- Carries forty tube bushings round a vacuum concentrator's spindle at 1,400 rpm; 1,500 a year.
- Datum: the 30 mm outer edge of the spindle's 120° cone. Above it: 4.8 x 30 mm cross pin centred at 5 mm; 19.9 mm shaft; knob pressing 600 N on a 21–29 mm ring at 33 mm.
- Bushings: 15.9 mm barrel, light press in a 5/8 inch hole; 20.5 mm flange; barbs 6 mm below it, needing 0.5 mm to spring out.
- Flange undersides: twenty at radius 112.8, height 43.6 mm; twenty at 100.8 and 31.6 mm, offset 9°. Axes 45° to the spindle, mouths inward and up.
- Each seat: 41 N outward, 18 mm below the flange.
- Tube tips, 38 mm below the flanges, must clear the bench when it's set down.
- At most 65 mm high, 320 g; rim run-out 0.5 mm.
- 4–65 °C; water, ethanol, methanol.

The bushings all lean at 45 degrees, so a conical wall at that slope makes every hole square to it. I mould the dish in polypropylene, which resists these solvents, with floor and wall 4.5 mm thick and a stiffening hoop at the rim.

The barbs need 0.5 mm of their 6 mm, so each seat is 5.5 mm thick, between a flat inside and a boss outside. Their edges flare at 50 degrees to release along the spindle's axis. The holes are drilled and reamed to 15.875 mm afterwards, which avoids forty angled slides.

The hub centres on the cone, because a plastic bore grows when hot. The 20 mm bore only steadies its top. Cone and bore are turned in one chucking for run-out. A slot 5 mm wide and 8 mm deep takes the pin, with 0.6 mm above it so that the clamp load stays on the cone.

A foot ring 13.5 mm high keeps the inner tube tips about 6.5 mm off the bench.

The model, in build123d:

```python
"""Rotor. The dish with its forty holes, square to the wall.

z = 0 is the underside of the foot ring. The brief's datum, the cone's 30 mm edge, is at z = 3.
"""

import math
from build123d import *

DRAFT = 1
CORE_DRAFT = 0.5  # in bores and on ribs
EDGE_R = 0.8
RIM_D = 254
RIM_W = 3  # flat top of the rim
RIM_H = 5  # the rim is a hoop that stiffens the wall
FLOOR_D = 168
FLOOR_Z = 18  # top of the floor, high enough to keep the tubes' tips off the bench
SLOPE = 45  # of the wall, and of the tubes to the spindle
WALL = 4.5  # floor and wall alike
KNEE_R = 2  # between floor and wall
FOOT_D = 164  # middle of a ring that stiffens the knee, and that the rotor stands on when off the spindle
FOOT_T = 2.5
ROOT_R = 1.2  # where foot ring and sleeve meet the floor
HUB_Z = FLOOR_Z + 18  # top, which the knob bears on
HUB_TOP_D = 31
HUB_BASE_D = 32
HUB_BLEND = 3
BORE_D = 20  # keeps the hub's top on the spindle's axis
BORE_CHAMFER = 0.3
BORE_H = 11  # below this the bore is cored wider, which evens the hub's wall with the floor
RELIEF_D = 23.5
RELIEF_LEAD = 30  # degrees, leads the spindle into the bore
SLEEVE_D = 31.5  # the hub below the floor
SLEEVE_Z = 3  # the hub's foot, clear of the bench
CONE_D = 30  # mouth of the seat that centres and carries the rotor
CONE_ANGLE = 120
SLOT_W = 5  # its flanks take the drive from the pin
SLOT_Z = 11  # its roof stays clear of the pin
SLOT_LEAD = 3  # ramps on which the rotor's weight turns the pin into the slot
SLOT_R = 2
FLANGE_H = 2
BARREL_H = 12.5
GRIP = 6  # from the flange to the barbs
SEAT_CIRCLES = (224, 200)  # at the middle of the flanges, outer and inner ring
SEATS = 40
SEAT_PITCH = 360 / SEATS
HOLE_D = 25.4 * 5 / 8  # reamed: a light press fit on the barrel, so that the bushing neither rocks nor turns
HOLE_CHAMFER = 0.3  # leads the barbs in
FLAT_D = 21  # a flat in the wall seats each flange
FLAT_DEPTH = 0.2
BOSS_D = 21  # a boss under each seat lengthens the hole, which takes the tube's overhang
SNAP_PLAY = 0.5  # a bent finger tips its barb toward the flange, and needs this room to swing out behind the boss
SEAT_T = GRIP - SNAP_PLAY  # from the flat to the boss's face, which the barbs catch however they are turned
FLARE = SLOPE + 5  # the edges of flats and bosses leave the mould along the spindle's axis


def tan(degrees):
    return math.tan(math.radians(degrees))


RIM_Z = FLOOR_Z + (RIM_D / 2 - RIM_W - FLOOR_D / 2) * tan(SLOPE)
HOOP_Z = RIM_Z - RIM_H
UNDER_Z = FLOOR_Z - WALL
BORE_Z = HUB_Z - BORE_H
CONE_Z = SLEEVE_Z + (CONE_D - RELIEF_D) / 2 / tan(CONE_ANGLE / 2)


def seat(number):
    """The middle of a seat's flat, with z along the tube toward its mouth. Seats alternate between the rings."""
    radius = SEAT_CIRCLES[number % 2] / 2 + FLANGE_H / 2 * math.sin(math.radians(SLOPE))
    on_wall = Pos(radius, 0, FLOOR_Z + (radius - FLOOR_D / 2) * tan(SLOPE)) * Rot(Y=-SLOPE)
    return Rot(Z=(number + 0.5) * SEAT_PITCH) * on_wall * Pos(Z=-FLAT_DEPTH)


PLACES = [seat(number) for number in range(SEATS)]


def near(sketch, *points):
    """The corners of a sketch that lie nearest to the points."""
    return [sketch.vertices().sort_by_distance(point)[0] for point in points]


def flared(diameter, height):
    """A round face on z = 0 whose edge flares upward."""
    return Solid.make_cone(diameter / 2, diameter / 2 + height * tan(FLARE), height)


def drive_slot():
    """The room for the spindle's cross pin, with a lead-in at the hub's foot."""
    lead_z, corner = SLEEVE_Z + SLOT_LEAD, (SLOT_W / 2, SLOT_Z)
    flank = SLOT_W / 2 + (SLOT_Z - lead_z) * tan(DRAFT)
    with BuildPart() as slot:
        with BuildSketch(Plane.XZ) as section:
            Polygon((0, 0), (flank + lead_z, 0), (flank, lead_z), corner, (0, SLOT_Z), align=None)
            fillet(near(section, corner), SLOT_R)
            mirror(about=Plane.YZ)
        extrude(amount=SLEEVE_D, both=True)
    return slot.part


def undrilled_dish():
    """Hub, floor, foot ring, wall and rim, with the drive slot and the bosses and flats for the seats."""
    bore_top, bore_end = (BORE_D / 2, HUB_Z), (BORE_D / 2, BORE_Z)
    relief_z = BORE_Z - (RELIEF_D - BORE_D) / 2 / tan(RELIEF_LEAD)
    relief_top = (RELIEF_D / 2 - (relief_z - CONE_Z) * tan(CORE_DRAFT), relief_z)
    cone = [(RELIEF_D / 2, CONE_Z), (CONE_D / 2, SLEEVE_Z)]
    sleeve, sleeve_root = (SLEEVE_D / 2, SLEEVE_Z), (SLEEVE_D / 2 + (UNDER_Z - SLEEVE_Z) * tan(CORE_DRAFT), UNDER_Z)
    sole = [((FOOT_D + side * FOOT_T) / 2, 0) for side in (-1, 1)]
    foot_in, foot_out = [(FOOT_D / 2 + side * (FOOT_T / 2 + UNDER_Z * tan(CORE_DRAFT)), UNDER_Z) for side in (-1, 1)]
    knee, heel = (FLOOR_D / 2, FLOOR_Z), (FLOOR_D / 2 + WALL * tan(SLOPE / 2), UNDER_Z)
    hoop = (heel[0] + (HOOP_Z - UNDER_Z) / tan(SLOPE), HOOP_Z)
    lip, brim = (RIM_D / 2 - RIM_W, RIM_Z), (RIM_D / 2 - RIM_H * tan(DRAFT), RIM_Z)
    hub_top, hub_base = (HUB_TOP_D / 2, HUB_Z), (HUB_BASE_D / 2, FLOOR_Z)
    with BuildPart() as dish:
        with BuildSketch(Plane.XZ) as section:
            Polygon(
                bore_top, bore_end, relief_top, *cone, sleeve, sleeve_root, foot_in, *sole, foot_out,
                heel, hoop, (RIM_D / 2, HOOP_Z), brim, lip, knee, hub_base, hub_top, align=None)
            fillet(near(section, hub_base), HUB_BLEND)
            fillet(near(section, relief_top, sleeve_root, foot_in, foot_out), ROOT_R)
            fillet(near(section, knee, heel), KNEE_R)
            fillet(near(section, lip, brim, hoop, hub_top, *sole), EDGE_R)
            chamfer(near(section, bore_top), BORE_CHAMFER)
        revolve(axis=Axis.Z)
        add(drive_slot(), mode=Mode.SUBTRACT)
        with Locations(*PLACES):
            add(Pos(Z=-SEAT_T) * flared(BOSS_D, SEAT_T / 2))
            add(flared(FLAT_D, FLANGE_H), mode=Mode.SUBTRACT)
    return dish.part


with BuildPart() as dish:
    add(undrilled_dish())
    with Locations(*PLACES):
        CounterSinkHole(HOLE_D / 2, HOLE_D / 2 + HOLE_CHAMFER, depth=BARREL_H, counter_sink_angle=90)

result = dish.part
```
